In a spring-applied brake, a disc with a friction lining on each face is clamped between two steel plates. Design the core that carries the linings.

- Linings: bought rings, 42 mm outside, 26 mm inside, 1.0 mm thick, one on each face.
- Thickness over both linings: 4.00 mm.
- Hub: hexagon, 16 mm across flats, along which the disc must slide freely by a few tenths of a millimetre.
- Torque: 0.52 N m, shared by the linings, both ways.
- Speed: up to 3,000 rpm when the brake is open; low inertia is wanted.
- The core must not touch the plates until half of a lining's thickness has worn away.
- Dry, with some lining dust; 400 a year.

Low inertia points to aluminium, and a round core with a step on each face is a turned part. The hexagon is milled afterwards.

Between the linings the core is 1.8 mm thick. With two 1.0 mm linings, that leaves 0.1 mm under each for adhesive, so the bond line takes up the tolerances and the total can be held at 4.00 mm. Each lining passes only about 15 N of friction into 850 mm² of bond.

A boss, 25.8 mm across, rises on both faces. It centres the linings' 26 mm bores and lengthens the hexagon's grip from 1.8 to 3.0 mm. It ends 0.5 mm below each lining's face, which is the wear allowed.

The hexagonal hole is 16.1 mm across flats, so the disc slides. A 2.5 mm hole at each corner gives the milling cutter its radius and keeps the hub's edges from binding.

The part in FreeCAD (millimetres):

```python
"""Friction disc."""

import math
import FreeCAD as App
import Part
from FreeCAD import Vector

GLUE = 0.1
DISC_D, DISC_T, LINING_BORE, LINING_T, LINING_WEAR = 42, 4, 26, 1, 0.5
BOND_T = 0.1  # epoxy under each lining, cured between platens on stops that hold the lined disc's thickness to +-0.02
LINING_SEAT = LINING_T + BOND_T
HUB_AF = 16
HUB_PLAY = 0.1
HEX_RELIEFS = (18, 6, 0)
RELIEF_D = 2.5


def polar(radius, degrees):
    return radius * math.cos(math.radians(degrees)), radius * math.sin(math.radians(degrees))


def spots(circle):
    d, count, first = circle
    return [Vector(*polar(d / 2, first + 360 * k / count), 0) for k in range(count)]


hub = Part.makeCylinder((LINING_BORE - 2 * GLUE) / 2, DISC_T - 2 * LINING_WEAR, Vector(0, 0, LINING_WEAR))
web = Part.makeCylinder(DISC_D / 2, DISC_T - 2 * LINING_SEAT, Vector(0, 0, LINING_SEAT))
disc = hub.fuse(web).removeSplitter()

corners = spots(((HUB_AF + HUB_PLAY) / math.cos(math.radians(30)), 6, 0))
hexagon = Part.Face(Part.makePolygon(corners + corners[:1]))
disc = disc.cut(hexagon.extrude(Vector(0, 0, DISC_T)))

for spot in spots(HEX_RELIEFS):
    disc = disc.cut(Part.makeCylinder(RELIEF_D / 2, DISC_T, spot))

result = disc.removeSplitter()
Part.show(result)
```
